At the wrist of a 10 kg welding arm, a flange joins the torch to the last reducer and lets a 20 mm torch cable through its middle. The torch needs a 44 mm pilot bore, eight M4 threads on a 56 circle, from 22.5° on, and a 4 mm pin at 0° on that circle; its own pilot is 3 mm long and its screws go 8 mm deep. On the other side, the reducer's output is 54 mm across, with eight M3 threads on a 38 circle, from 22.5° on, and a 4 mm pin at radius 21, 0°. At the axis's zero, a 6 mm gauge plate must drop into a notch in the wrist housing, at 180°, and into one in the flange's rear rim. Peak torque is 34 N m, spatter falls on it, and 40 a year are wanted.

The reducer's screws lie inside the torch's pilot, so their heads can hide in it. I make the pilot bore 14 mm deep. The M3 heads sit on its floor, well below the torch's 3 mm pilot. The floor is 8 mm thick, and a 24 mm hole in it passes the cable.

Round that stands a rim 68 mm across with the M4 threads. The back takes the reducer's output 2.5 mm deep, which makes the piece 24.5 mm long. The M3 screws grip with 8 × 2.2 kN × 0.15 × 19 mm = 50 N m, more than the peak.

It is turned from both sides, then drilled, tapped and reamed. Stainless 303 cuts well and needs no coating on its fitted faces. A notch in the rear rim serves for zeroing.

The part in build123d (millimetres):

```python
"""W tool flange."""

from collections import namedtuple
from dataclasses import dataclass
from math import acos, cos, radians, sin, tan
from build123d import *

STOCK = 2.5
LEAD_IN = 0.5
REGISTER = 2.5  # how deep a reducer's output sits in the next link
PITCH = {3: 0.5, 4: 0.7, 5: 0.8, 6: 1, 8: 1.25, 10: 1.5, 12: 1.75, 16: 2, 20: 2.5, 24: 3}
TAP_DRILL = {3: 2.5, 4: 3.3, 5: 4.2, 6: 5, 8: 6.8, 10: 8.5, 12: 10.2, 16: 14, 20: 17.5, 24: 21}
CLEARANCE = {3: 3.4, 4: 4.5, 5: 5.5, 6: 6.6, 8: 9, 10: 11, 12: 13.5, 16: 18, 20: 22}
COUNTERBORE = {3: 6.5, 4: 8, 5: 10, 6: 11, 8: 15, 10: 18, 12: 20, 16: 27, 20: 36}
CLINCH_HOLE = 5.4
Key = namedtuple("Key", "name w length deep ends")  # square in section; deep: its seat
DOWELS = {4: 10, 6: 20, 8: 16, 12: 30}  # length by diameter; half of it is pressed in
AXES = {"+x": (1, 0, 0), "-x": (-1, 0, 0), "+y": (0, 1, 0), "-y": (0, -1, 0), "+z": (0, 0, 1), "-z": (0, 0, -1)}
HERE, FLIP = Location(), Rot(180, 0, 0)


def up(z):
    return Pos(0, 0, z)


def polar(r, angle):
    return r * cos(radians(angle)), r * sin(radians(angle))


def ring(circle, angles):
    """Points on a bolt circle: at these angles, or so many evenly, straddling x."""
    if isinstance(angles, int):
        angles = [360 * (k + 0.5) / angles for k in range(angles)]
    return [polar(circle / 2, a) for a in angles]


def outline(corners):
    """A face through corners (x, y), or (x, y, radius) where they are rounded."""
    points, runs = [Vector(*c[:2]) for c in corners], []
    for k, (c, p) in enumerate(zip(corners, points)):
        a, b = (points[k - 1] - p).normalized(), (points[(k + 1) % len(points)] - p).normalized()
        if len(c) > 2 and c[2]:
            half = acos(a.dot(b)) / 2
            runs.append((p + a * (c[2] / tan(half)), p + (a + b).normalized() * (c[2] / sin(half) - c[2]), p + b * (c[2] / tan(half))))
        else:
            runs.append((p,))
    return joined(runs)


def joined(runs):
    """The face inside corner points and three-point arcs, with straights between them."""
    edges = []
    for k, run in enumerate(runs):
        if (runs[k - 1][-1] - run[0]).length > 1e-5:
            edges.append(Edge.make_line(runs[k - 1][-1], run[0]))
        if len(run) == 3:
            edges.append(Edge.make_three_point_arc(*run))
    face = Face(Wire(edges))
    return face if face.normal_at().Z > 0 else -face


def rect(x0, x1, y0, y1, r=0):
    return outline([(x0, y0, r), (x1, y0, r), (x1, y1, r), (x0, y1, r)])


def turn(profile, at=HERE, mode=Mode.ADD):
    """Revolves a profile of (radius, z) or (radius, z, fillet) about z of a frame."""
    add(at * Rot(0, 0, 83) * revolve(Plane.XZ * outline(profile), Axis.Z, mode=Mode.PRIVATE), mode=mode)


@dataclass
class Cut:
    """A machined feature. z of its frame points to the tool; z = 0 is the finished face, or the mouth of a bore or hole."""
    kind: str
    at: Location
    d: float = 0
    depth: float = 0
    cored: float = 0  # the diameter that is open already
    points: tuple = ((0, 0),)
    sketch: Face = None
    through: bool = False
    key: Key = None


def pocket(at, sketch, depth):
    return Cut("pocket", at, depth=depth, sketch=sketch)


def zero_notch(at, r, toward, deep=8):
    """In the rim of a joint's face. At the axis's zero a 6 mm gauge plate drops into the notches of both links, and the encoder is set by it."""
    return pocket(Location(Plane(at.position, x_dir=toward, z_dir=way(at))) * up(STOCK), rect(r - 4, r + 16, -3, 3, 2.6), deep + STOCK)


def drilled(at, points, d, depth):
    return Cut("drill", at, d, depth, points=points, through=True)


def reamed(at, points, d, depth, through=False):
    return Cut("ream", at, d, depth, points=points, through=through)


def dowel_seat(at, points, d):
    return reamed(at, points, d, DOWELS[d] / 2)


def tapped(at, points, size, depth, through=False):
    return Cut("tap", at, size, depth, points=points, through=through)


def pilot_hole(cut):
    """Diameter and full depth of the drill that goes before a tap or reamer."""
    return (TAP_DRILL[cut.d], cut.depth + 2 * PITCH[cut.d]) if cut.kind == "tap" else (cut.d - 0.2, cut.depth + 1)


def removed(cut):
    """What one feature takes away, in its own frame."""
    r, h = cut.d / 2, cut.depth
    if cut.sketch:
        return Solid.extrude(cut.sketch, (0, 0, h if cut.kind == "flat" else -h))
    if cut.kind == "face":
        profile = [(0, 0), (r, 0), (r, h), (0, h)]
    elif cut.kind == "spigot":
        inner = cut.cored / 2
        profile = [(inner, 0), (r, 0), (r, h + 1), (inner - LEAD_IN - 1, h + 1), (inner, h - LEAD_IN)]
    elif cut.kind == "seat":
        profile = [(0, -h), (r, -h), (r, -LEAD_IN), (r + LEAD_IN, 0), (0, 0)]
    elif cut.kind in ("tap", "ream") and not cut.through:
        d, deep = pilot_hole(cut)
        profile = [(0, -deep - d / 2 * tan(radians(20))), (d / 2, -deep), (d / 2, -h), (r, -h), (r, 0), (0, 0)]
    else:
        profile = [(0, -h), (r, -h), (r, 0), (0, 0)]
    return Solid.revolve(Plane.XZ * outline(profile), 360, Axis.Z)


def machine(*cuts):
    """Takes these features out of the part in hand."""
    holes = [cut for cut in cuts if cut.kind in ("drill", "tap", "ream")]
    for batch in (*([cut] for cut in cuts if cut.kind not in ("drill", "tap", "ream")), holes):
        if batch:
            add([cut.at * Pos(x, y) * tool for cut, tool in zip(batch, map(removed, batch)) for x, y in cut.points], mode=Mode.SUBTRACT)


@dataclass
class Bolts:
    """A pattern of screws. Its frame lies on the joint, z toward the heads, which bear a grip above it."""
    at: Location
    points: list
    size: int
    length: int
    grip: float
    button: bool = False
    lock: str = "thread lock"  # it cracks ABS and PC: screws that bear on these have a nylon patch

    def holes(self, sink=0):
        """In the clamped piece: clearance holes, under counterbores or spot faces so deep."""
        heads = [Cut("counterbore", self.at * up(self.grip + sink), COUNTERBORE[self.size], sink, points=self.points)] if sink else []
        return [*heads, drilled(self.at * up(self.grip), self.points, CLEARANCE[self.size], self.grip)]

    def holes_from_joint(self):
        return [drilled(self.at * FLIP, [(x, -y) for x, y in self.points], CLEARANCE[self.size], self.grip)]

    def nut_holes(self, sheet):
        """In a sheet too thin to tap: holes for self-clinching nuts."""
        return [drilled(self.at, self.points, CLINCH_HOLE, sheet)]

    def threads(self, wall=0):
        """In the other piece: blind, or through a wall so thick."""
        return [tapped(self.at, self.points, self.size, wall or self.length - self.grip + 2 * PITCH[self.size], bool(wall))]


def way(frame, x=0, y=0, z=1):
    return [round(v, 7) for v in (frame * Pos(x, y, z)).position - frame.position]


Reducer = namedtuple("Reducer", "name kind ratio torque outer pilot pilot_length flange height carrier bore case_ring case_screw out_ring out_screw grams")
RH6 = Reducer("H6 reducer", "cycloidal", 45, 245, 138, 106, 14, 10, 28, 94, 20, ring(124, 8), (6, 20), ring(78, 12), (6, 16, 5), 3400)
RW5 = Reducer("W5 reducer", "hollow strain wave", 50, 26, 80, 62, 4, 8, 18, 54, 20, ring(71, 8), (3, 14), ring(42, 6), (4, 25, 17.5), 600)
RW6 = Reducer("W6 reducer", "hollow strain wave", 30, 15, 80, 60, 10, 10, 30, 54, 30, ring(71, 8), (3, 16), ring(38, 8), (3, 14, 8), 750)
OUT_DOWELS = {RH6.name: ([polar(39, 90)], 6), RW6.name: ([polar(21, 0)], 4)}  # they clock the tool flanges: place, diameter


def out_bolts(r, at=HERE):
    return Bolts(at * up(r.height) * (FLIP if r is RW5 else HERE), r.out_ring, *r.out_screw)


def flange_profile(d, thick, carrier, pilot, deep, hollow):
    """A tool flange: its face is z = 0, with a pilot recess so deep; the reducer's output sits in its back."""
    back, c = -thick - REGISTER, LEAD_IN
    return [(hollow / 2, -thick), (carrier / 2, -thick), (carrier / 2, back + c), (carrier / 2 + c, back), (d / 2 - c, back), (d / 2, back + c), (d / 2, -c), (d / 2 - c, 0), (pilot / 2 + c, 0), (pilot / 2, -c), (pilot / 2, -deep), (hollow / 2, -deep)]


W_FLANGE_PROFILE = flange_profile(68, 22, RW6.carrier, 44, 14, 24)
W_TOOL_BOLTS, W_TOOL_DOWEL = Bolts(HERE, ring(56, 8), 4, 16, 8), ring(56, (0,))
W_FLANGE_CUTS = [*out_bolts(RW6, up(-22 - RW6.height)).holes_from_joint(), reamed(up(-22) * FLIP, *OUT_DOWELS[RW6.name], 5.5), zero_notch(up(-22 - REGISTER) * FLIP, 34, AXES["-x"]),
                 *W_TOOL_BOLTS.threads(), dowel_seat(HERE, W_TOOL_DOWEL, 4)]

with BuildPart() as flange:
    turn(W_FLANGE_PROFILE)
    machine(*W_FLANGE_CUTS)

result = flange.part
```
